Four power converters on the drone's hull floor give off 100 W together at full load. Design the piece that carries them and takes this heat out through the floor, with a rise of no more than 60 K.

Datum: the centre of the floor's opening, which is 94 mm along x and 152 mm along y. The floor has 3.4 mm holes at x ±58, y 0 and ±77, and a rubber gasket lies on it. The converters, 111 × 36 mm, lie at y ±19.5 and ±58.5. Each has two M3 screws, at x ±51, offset 13.5 mm in y to opposite sides: seen from above, toward +y at x +51 and toward -y at x -51.

Below hangs a fan, 80 × 80 × 15 mm, with screws on a 71.5 mm square. An earth strap with an M4 ring terminal must make metal contact with your piece, and so must the converters. Spray reaches the underside and must not get into the hull. 50 a year.

Everything meets in one plate, 130 × 168 mm and 4.5 mm thick, with fins below that pass through the opening. I mill it from 6061: the fins cover only part of the plate and are cut back in the middle, which an extrusion would need milling for anyway.

Fifteen fins, 1.5 mm thick and 17 mm deep, fill 92.5 × 148 mm of the opening. Over the middle 81 mm they are cut back by 6 mm, and the fan sits in that recess. At a 6.5 mm pitch its screws fall in the middle of a 5 mm channel. Fins and channel floors give about 0.07 m². At some 30 W/m²K under the fan that is 2 W/K, or 50 K at 100 W; a test must confirm it.

The converters' screw holes lie outside the opening, so the gasket closes them from below. The six holes for the floor's screws and the four for the fan's go right through the plate, and spray would creep up dry threads into the hull. I therefore set these ten screws in thread sealant, of a grade that hand tools undo; whoever changes a fan cleans the threads and seals them afresh. The top face is masked during anodising and stays bare for the heat paste and for the M4 earth screw.

The part in FreeCAD (millimetres):

```python
"""Converter sink. Four converters lie on it in thermal paste; its fins reach down through the floor, and a fan is let into them."""

import FreeCAD as App
import Part
from FreeCAD import Vector

CORNERS = [(-1, -1), (1, -1), (1, 1), (-1, 1)]
COOLER = (130, 168, 4.5)
COOLER_R = 5
COOLER_SCREWS = [(x, y) for x in (-58, 58) for y in (-77, 0, 77)]
COOLER_FINS = 15
COOLER_FIN = 1.5
COOLER_GAP = 5
COOLER_FIN_L = 148
COOLER_FIN_H = 17
FAN = (80, 15)
FAN_PITCH = 71.5
FAN_RECESS = 6
COOLER_BOND = (-60.5, -39)  # M4 on a bare spot, for the earth strap
CONVERTER_YS = (-58.5, -19.5, 19.5, 58.5)
CONVERTER_SCREW = (51, 13.5)
CONVERTER_SPOTS = [(a * CONVERTER_SCREW[0], y + a * CONVERTER_SCREW[1]) for y in CONVERTER_YS for a in (1, -1)]
FAN_SPOTS = [(a * FAN_PITCH / 2, b * FAN_PITCH / 2) for a, b in CORNERS]


def circles(diameter, spots):
    return [Part.makeCylinder(diameter / 2, COOLER[2], Vector(x, y, 0)) for x, y in spots]


sink = Part.makeBox(*COOLER, Vector(-COOLER[0] / 2, -COOLER[1] / 2, 0))
sink = sink.makeFillet(COOLER_R, [e for e in sink.Edges if abs(e.Length - COOLER[2]) < 1e-6])

fins = []
for i in range(COOLER_FINS):
    x = (i - (COOLER_FINS - 1) / 2) * (COOLER_FIN + COOLER_GAP)
    corner = Vector(x - COOLER_FIN / 2, -COOLER_FIN_L / 2, -COOLER_FIN_H)
    fins.append(Part.makeBox(COOLER_FIN, COOLER_FIN_L, COOLER_FIN_H, corner))
sink = sink.multiFuse(fins).removeSplitter()

recess = Part.makeBox(COOLER[0], FAN[0] + 1, FAN_RECESS, Vector(-COOLER[0] / 2, -(FAN[0] + 1) / 2, -COOLER_FIN_H))
sink = sink.cut(recess)
sink = sink.cut(circles(3, COOLER_SCREWS + CONVERTER_SPOTS + FAN_SPOTS))  # thread sealant on the floor's and the fan's screws
sink = sink.cut(circles(4, [COOLER_BOND]))

result = sink.removeSplitter()
Part.show(result)
```
